Each of the three aiming joints of a camera head turns in two 25 × 37 × 7 mm bearings, which share a seat 37 mm across and 23 mm deep, and this piece keeps their outer rings apart; 30 are needed a year. A plate screwed over the seat's mouth must clamp the outer rings with up to 8 kN, while a nut on the shaft draws the inner rings together against a spacer 8.95 mm long, so that no play is left. The bearings' seals reach 33.2 mm across and the inner spacer 32.9 mm, and neither may be touched.

The length does the work. Seat depth less two bearings leaves 23 - 14 = 9 mm. I make the spacer 9.05 mm, so the last bearing stands 0.05 mm proud and the plate presses on it, not on the housing. It is also 0.1 mm longer than the inner spacer, so the nut takes up the bearings' end play and preloads them back to back. Real seats and bearings vary, so each spacer is faced to suit its measured set.

It is turned from 6061 bar, 36.9 mm outside to slide into the seat, and bored 33.5 mm to clear seals and inner spacer. Chamfers of 0.3 mm keep the edges off the bearings' corners. They leave a contact ring from 34.1 to 36.3 mm, 122 mm², so 8 kN gives 66 MPa, well below yield.

The part in CadQuery (millimetres):

```python
"""Outer spacer."""

import cadquery as cq

BIG_BEARING = (25, 37, 7)  # 6805-2RS
SEAT_L = 23
SEAT_LIP_D = 34
PRELOAD = 0.1  # the outer spacer's length over the inner's: the plate clamps the outer rings, and the nut preloads the pair back to back
SPACER_L, SPACER_BORE = SEAT_L - 2 * BIG_BEARING[2], SEAT_LIP_D - 0.5
OUTER_SPACER_L = SPACER_L + PRELOAD / 2
outer = BIG_BEARING[1] - 0.1
inner = SPACER_BORE
length = OUTER_SPACER_L
edge = 0.3

result = (
    cq.Workplane("XY")
    .circle(outer / 2)
    .circle(inner / 2)
    .extrude(length)
    .edges("%CIRCLE")
    .chamfer(edge)
)
```
